A small lid on a toy's head is pulled open through 40 degrees, and something must shut it again.

- The lid weighs 6 g, with its centre of mass 19 mm from a hinge pin of 2 mm diameter. It has to stay shut with the toy upside down.
- Room on the pin: 2.6 mm along it, between the lid's knuckle and a fixed cheek.
- Moving rest: a pin of 1.5 mm on the lid's lever, 8 mm from the hinge.
- Fixed rest: a peg of 2.4 mm, 7.1 mm from the hinge.
- Seen from the hinge, the two rests stand 117 degrees apart with the lid shut and 77 degrees apart with it open. Pushing them apart shuts the lid.
- The opening drive is weak: keep the moment under 8 N mm.
- Dry indoor use; 100,000 a year.

Upside down, the lid pulls with 0.06 N x 19 mm = 1.1 N mm, so the shut spring must give more than that, and the open one less than 8.

A torsion spring fits on the pin itself. I wind it from 0.4 mm spring steel wire on a mean diameter of 3 mm, which leaves 2.6 mm inside for the 2 mm pin. About 4.4 turns take 2.4 mm along the pin.

The legs bend too, and count as (7.6 + 6.5) / (3 pi x 3) = 0.5 turn more. The rate is 206,000 x 0.4^4 / (10.8 x 3 x 4.9) = 33 N mm a turn, or 0.092 N mm a degree. The legs stand 35 degrees apart when open, wound up by 62 degrees; shut, 22 degrees remain. That gives 5.7 N mm open and 2.0 N mm shut, 1.8 times what the lid needs.

The straight legs are 9 mm long. They touch the rests at about 7.6 and 6.5 mm, so neither can slip off its rest.

CAD program (CadQuery, mm):

```python
"""Crest spring: it shuts the lid. Drawn wound up, as with the lid open; free, its legs stand 97 degrees apart."""

import math
import cadquery as cq

TORSION_LEG = 9

# it shuts the lid
wire = 0.4
r = 1.5
turns = 4
v = 35  # degrees between the legs, with the lid open

pitch = wire + 0.05
wrap = 360 * turns + 180 - v
length = pitch * wrap / 360

path = cq.Wire.makeHelix(pitch, length, r, lefthand=True).rotate(
    cq.Vector(0, 0, 0), cq.Vector(0, 0, 1), -90
)
start = cq.Plane(origin=(0, -r, 0), xDir=(0, 1, 0), normal=(-2 * math.pi * r, 0, pitch))
coil = cq.Workplane(start).circle(wire / 2).sweep(path, isFrenet=True)

spring = coil
for end in coil.faces("%PLANE").vals():
    normal = end.normalAt()
    along = cq.Vector(normal.x, normal.y, 0).normalized() * TORSION_LEG
    spring = spring.union(cq.Workplane(obj=cq.Solid.extrudeLinear(end, along)))

result = spring
```
